This post is the last stop of a robot arm's swivel. It stands upright in a 20 mm steel plate, 282 mm from the swivel axis, and a cast lug strikes it from either side between 3 and 26 mm above the plate. A polyurethane sleeve, 26 mm high and 52 mm outside, surrounds it there and needs a wall of at least 5 mm. In the worst crash, at full load and speed without brakes, about 7.1 kJ arrive, of which the arm's own spring takes some 2 kJ. The post may be ruined, but it must not snap off, and it is replaced afterwards with its plate. We need 300 a year.

About 5 kJ is left for a post that the sleeve limits to 42 mm. Rubber can't take that in so little room, so the steel has to yield. I use S355, which is ductile and welds well to a steel plate.

At 40 mm the section is 1,257 mm². With a shear yield of about 199 MPa it gives way at 250 kN. I count on some 14 mm of travel, or 3.5 kJ, which a crash test has to confirm. The full 5 kJ would need 20 mm, half the diameter, and I don't trust the post that far. So at 180 degrees a second the worst crash stays a shortfall: the post is some 1.5 kJ short and may snap off. Even 42 mm would take only about 4 kJ. I therefore ask the swivel drive's designer to limit the swivel from 180 to 150 degrees a second before any robot runs, which costs a sixth of its top speed. Then 4.9 kJ arrive, and the 2.9 kJ left for the post are within its 3.5. Full speed stays barred until a stop has taken the full 5 kJ in a crash test.

The length is 46 mm: 20 through the plate and 26 inside the sleeve, flush with its top. There is no head, step or groove where a crack could start. It is turned and parted from bar, with 0.5 mm chamfers that help it into the plate and the sleeve.

CAD program (build123d, mm):

```python
"""Stop post, upright. z = 0 is the underside of its plate, whose top is at z = 20."""

import math
from collections import namedtuple
from build123d import *

WAYS = {"+X": (1, 0, 0), "-X": (-1, 0, 0), "+Y": (0, 1, 0), "-Y": (0, -1, 0), "+Z": (0, 0, 1), "-Z": (0, 0, -1)}
STOCK = 3
EDGE, LEAD_IN = 0.5, 0.8  # chamfers of turned and milled edges, and of milled seats
SEAL_LEAD = (2.2, 6)  # depth and length of the taper that opens a lip seal, DIN 3760
LEAST_BORE = 12  # smaller holes stay as drilled
Round = namedtuple("Round", "start outside inside teeth keys leads key splines", defaults=((), (), (), (), None, ()))
Washer = namedtuple("Washer", "bore outside height")


def polar(r, angle, about=(0, 0)):
    return (about[0] + r * math.cos(math.radians(angle)), about[1] + r * math.sin(math.radians(angle)))


def grid(du, dv, about=(0, 0)):
    return tuple(dict.fromkeys((about[0] + i * du / 2, about[1] + j * dv / 2) for i in (-1, 1) for j in (-1, 1)))


def spot(way, level, at=(0, 0)):
    """The place at "level" on an axis and "at" across it, with its z toward "way"."""
    point = list(at)
    point.insert("XYZ".index(way[1]), level)
    return Plane(tuple(point), x_dir=(0, 0, 1) if way[1] == "X" else (1, 0, 0), z_dir=WAYS[way]).location


def mouths(cut):
    return [cut.frame * spot(cut.way, cut.level, at) for at in cut.at]


SMALL_KEY, KEY_LENGTH = (4, 4, 2.5, 1.8), 14
STOP_T = 20
POST_D, BUFFER = 40, Washer(39, 52, 26)
STOP_POST = Round(0, ((POST_D, STOP_T + BUFFER.height),))


def outline(points, radius=0):
    """A polygon with rounded corners."""
    with BuildSketch(mode=Mode.PRIVATE) as sketch:
        with BuildLine():
            Polyline(*points, close=True)
        make_face()
        if radius:
            fillet(sketch.vertices(), radius)
    return sketch.sketch


def disc(d, at=(0, 0)):
    with BuildSketch(mode=Mode.PRIVATE) as sketch, Locations(at):
        Circle(d / 2)
    return sketch.sketch


def oblong(width, height, radius=0, at=(0, 0)):
    a, b, c, d = grid(width, height, at)
    return outline((a, c, d, b), radius)


def across(axis, level):
    """The sketch plane square to an axis; its two coordinates are the other two, in the order x, y, z."""
    return {"X": Plane.YZ.offset(level), "Y": Plane.XZ.offset(-level), "Z": Plane.XY.offset(level)}[axis]


def prism(sketch, axis, start, end, draft=0, mode=Mode.ADD):
    """Extrudes a sketch along an axis, from one level to another."""
    way = WAYS[("+" if end > start else "-") + axis]
    face = (across(axis, start) * sketch).face()
    face = face if face.normal_at().dot(Vector(way)) > 0 else -face
    return extrude(face, abs(end - start), dir=way, taper=draft, mode=mode)


def spun(profile, place=Location(), radius=0, mode=Mode.ADD):
    """Revolves (radius, z) points, closed to the axis, about the z of "place"; "radius" rounds the corners between the ends."""
    points = list(dict.fromkeys([(0, profile[0][1]), *profile, (0, profile[-1][1])]))
    with BuildSketch(mode=Mode.PRIVATE) as sketch:
        add(outline(points))
        if radius:
            fillet([v for v in sketch.vertices() if any(math.dist((v.X, v.Y), p) < 1e-6 for p in profile[1:-1])], radius)
    return revolve(place * (Plane.XZ * sketch.sketch), Axis.Z.located(place), mode=mode)


def pilot_d(cut):
    """The drill that goes ahead of a tap or a reamer."""
    return {"tap": round(cut.d - cut.pitch + 0.001, 1), "ream": cut.d - 0.2}.get(cut.kind, cut.d)


def cut_profile(cut):
    """Half the section of a hole or bore, from its mouth down to the point of the drill."""
    r, small = cut.d / 2, pilot_d(cut) / 2
    point = small / math.tan(math.radians(cut.angle / 2))
    if cut.kind == "seat":
        return ((r + LEAD_IN, 0), (r, -LEAD_IN), (r, -cut.depth))
    if cut.kind == "rim":
        return ((r + LEAD_IN + 1, 1), (r - 1, -LEAD_IN - 1))
    if cut.kind == "pocket":
        return ((r, STOCK), (r, -cut.depth))
    mouth = ((cut.sunk / 2 + 2, 2), (r, r - cut.sunk / 2)) if cut.sunk else ((r, 0),)
    if cut.kind == "drill":
        return (*mouth, (r, -cut.depth), (0, -cut.depth - point))
    return (*mouth, (r, -cut.depth), (small, -cut.depth), (small, -cut.drilled), (0, -cut.drilled - point))


def machine(cuts):
    """Takes a piece's machined faces, bores and holes out of it, in the order of its list."""
    cutters = []
    for cut in cuts.values():
        with BuildPart(mode=Mode.PRIVATE) as cutter:
            if cut.kind != "face":
                spun(cut_profile(cut))
            elif isinstance(cut.d, tuple):
                prism(oblong(*(cut.d[::-1] if cut.way[1] == "X" else cut.d)), "Z", 0, cut.depth + 1)
            else:
                prism(disc(cut.d + 2), "Z", 0, cut.depth + 1)
        cutters += [mouth * cutter.solid() for mouth in mouths(cut)]
    if cutters:
        add(cutters, mode=Mode.SUBTRACT)


def is_neck(steps, k, sign):
    """Whether a step is cut deeper than one on each side of it."""
    return 0 < k < len(steps) - 1 and all(sign * round(steps[k][0]) < max(sign * round(d) for d, _ in side) for side in (steps[:k], steps[k + 1:]))


def stepped(start, steps, end, sign, leads=()):
    """(radius, z) along a turned outside (sign 1) or bore (-1), with a chamfer on each open edge."""
    points, z = [], start
    for k, (d, to) in enumerate(steps):
        def open_edge(j, at):
            if sign < 0 and round(d) < LEAST_BORE:
                return False
            if not 0 <= j < len(steps):
                return at in (start, end)
            return sign * (round(d) - round(steps[j][0])) > 2 * EDGE and not is_neck(steps, j, sign)
        r = d / 2
        (fall, ahead), (drop, behind) = (SEAL_LEAD if at in leads else (EDGE, EDGE) for at in (z, to))
        points += [(r - sign * fall, z), (r, z + ahead)] if open_edge(k - 1, z) else [(r, z)]
        points += [(r, to - behind), (r - sign * drop, to)] if open_edge(k + 1, to) else [(r, to)]
        z = to
    return points


def turned(piece):
    """Revolves a stepped round piece, and cuts its teeth, splines and keyseats."""
    end = piece.outside[-1][1]
    spun(stepped(piece.start, piece.outside, end, 1, piece.leads))
    bore = stepped(piece.start, piece.inside, end, -1)
    solid = [k for k, (r, _) in enumerate(bore) if r == 0]
    for part in (bore[:solid[0]], bore[solid[-1] + 1:]) if solid else (bore,):
        if part:
            spun(part, mode=Mode.SUBTRACT)
    for teeth in piece.teeth + piece.splines:
        gap = prism(tooth_gap(teeth), "Z", teeth.start, teeth.end, mode=Mode.PRIVATE)
        with PolarLocations(0, teeth.count):
            add(gap, mode=Mode.SUBTRACT)
    for z in piece.keys:
        with BuildSketch(Plane(key_place(piece, z)), mode=Mode.PRIVATE) as slot:
            SlotOverall(KEY_LENGTH, SMALL_KEY[0])
        extrude(slot.sketch, SMALL_KEY[1], mode=Mode.SUBTRACT)


def key_place(piece, z):
    """The floor of the keyseat at z."""
    return spot("+X", round(next(d for d, to in piece.outside if to > z)) / 2 - SMALL_KEY[2], (0, z))


def backlash(teeth):
    return 0.02 * teeth.module


def half_tooth(module, count, r, play):
    """Half the angle in degrees that a 20 degree involute tooth takes up at radius r."""
    pitch_r = module * count / 2
    involute = lambda radius: (lambda a: math.tan(a) - a)(math.acos(min(1, pitch_r * math.cos(math.radians(20)) / radius)))
    return math.degrees((math.pi * module / 2 - play) / (2 * pitch_r) + involute(pitch_r) - involute(r))


def tooth_gap(teeth):
    """The gap beside the tooth that stands on +x."""
    m, count = teeth.module, teeth.count
    root, tip = m * (count / 2 - 1.25), m * (count / 2 + 1.05)
    foot = max(root, m * count / 2 * math.cos(math.radians(20)))
    flank = [(r, half_tooth(m, count, r, backlash(teeth))) for r in (foot, (foot + tip) / 2, tip)]
    with BuildSketch(mode=Mode.PRIVATE) as gap:
        with BuildLine():
            sides = [polar(r, a) for r, a in flank], [polar(r, 360 / count - a) for r, a in flank]
            floor = polar(root, flank[0][1]), polar(root, 180 / count), polar(root, 360 / count - flank[0][1])
            for side, corner in zip(sides, floor[::2]):
                ThreePointArc(*side)
                if foot > root:
                    Line(side[0], corner)
            ThreePointArc(*floor)
            ThreePointArc(sides[0][2], polar(tip, 180 / count), sides[1][2])
        make_face()
    return gap.sketch


piece = STOP_POST
cuts = None

with BuildPart() as part:
    turned(piece)
    machine(cuts or {})

result = part.part
```
